A horizontal arm is a welded box, 140 mm wide, 130 high and 618 long, that stands out from a root flange. The flange is bolted on well outside the box and would flex between box and bolts. This part stiffens that joint; one runs along each long edge of the arm's two sides.

Heights are from the arm's lower face, widths from its middle.

- Flange: 171 mm to each side.
- Bolt heads: 18 mm across, at 148 mm to each side, 27 and 145 mm high.
- On one side a cable duct leaves the arm between 52 and 118 mm high.
- Moments at the root: 3.6 kN m downward, and 2.8 kN m sideways when the arm slews at full torque.
- Quantity: 480 a year.

The bolts lie 148 mm from the middle and the box's walls only 70, so the flange has to bend over 78 mm. A gusset carries the force outward past the bolts.

It is a flat triangle of 10 mm S355, laser-cut and welded to both neighbours. At the flange it is 90 mm wide and so reaches 160 mm from the middle. The force spreads over that width and acts near its middle, 115 mm out. The sideways moment then acts over 230 mm: 2.8 / 0.23 = 12 kN a side, where the bare box would give 2.8 / 0.14 = 20 kN.

It tapers over the arm's full 618 mm, as the moment falls toward the free end, so there is no sudden step in stiffness. The tip keeps 3 mm, because a sharp point would burn away in welding. The 10 mm thickness fits between the duct at 118 mm and the arm's top at 130, and stays clear of the bolt heads.

The model, in CadQuery:

```python
"""Gusset. x runs along the arm from the flange, y outward from the arm's side (y = 0 is 70 from the arm's middle), z through the thickness."""

import cadquery as cq

ARM_L = 618
RIB_T = 10
RIB_TIP = 3
GUSSET_W = 90

result = (
    cq.Workplane("XY")
    .polyline([(0, 0), (ARM_L, 0), (ARM_L, RIB_TIP), (0, GUSSET_W)])
    .close()
    .extrude(RIB_T)
)
```
